- Needed: 3,000 a year.
- Joins a copper end plate to a ceramic tube, as part of a vacuum capacitor's wall, and carries its RF current.
- Datum: the end plate's pad, 45 mm diameter, at z = 0. A 34.94 mm spigot, 1.7 mm tall, stands on it.
- Ceramic tube: alumina, 56 mm outside, 47 mm bore, metallised end face at z = 11, with a 0.1 mm braze ring under it.
- Inside stands an electrode cup at the same voltage, 45 mm across, from z = 1.7 upward.
- Below z = 0, M5 screw tips on a 51 mm circle reach up to the datum plane.
- Vacuum inside, air outside; both joints are brazed, at up to 800 °C.

Cooling from the braze is the hard load. Copper shrinks about 10 millionths per kelvin more than alumina, which over 50 mm and 700 K is some 0.35 mm of diameter. A thick copper part would put that into the ceramic. A thin rim of soft copper yields instead.

So the collar is a cup, deep drawn from 1.5 mm oxygen-free copper. At 51 mm outside and 48 mm inside, its rim lands wholly on the ceramic's end face and clears the electrode by 1.5 mm. It is 10.9 mm tall, which leaves room for the braze ring.

The 3 mm outer corner is two walls, which draws cleanly, and leaves a flat floor of exactly 45 mm to match the pad. A 35 mm hole in the floor centres it on the spigot. The rim is faced after drawing, since a butt braze needs a flat edge.

CAD program (build123d, mm):

```python
"""Collar."""

from build123d import *

WAIST_D = 51
CORNER_R = 3
CERAMIC_Z = 17
WALL = 1.5
FOIL_T = 0.1
PAD_Z = 6
SEAT_D = 35
COLLAR_H = CERAMIC_Z - FOIL_T - PAD_Z
UP = (Align.CENTER, Align.CENTER, Align.MIN)
CUT = Mode.SUBTRACT


def rod(d, low, high, mode=Mode.ADD):
    """A round along z, at each current location of the part being built."""
    with Locations((0, 0, low)):
        Cylinder(d / 2, high - low, align=UP, mode=mode)


def bore(d, low, high):
    rod(d, low, high, CUT)


def rims(part, *circles):
    """The round edges with the given (diameter, height)."""
    return [e for e in part.edges().filter_by(GeomType.CIRCLE) for d, z in circles
            if abs(2 * e.radius - d) < 1e-3 and abs(e.arc_center.Z - z) < 1e-3]


d = WAIST_D
height = COLLAR_H
wall = WALL
corner = CORNER_R
hole = SEAT_D

with BuildPart() as p:
    rod(d, 0, height)
    bore(d - 2 * wall, wall, height)
    fillet(rims(p, (d - 2 * wall, wall)), corner - wall)
    fillet(rims(p, (d, 0)), corner)
    bore(hole, 0, wall)

result = p.part
```
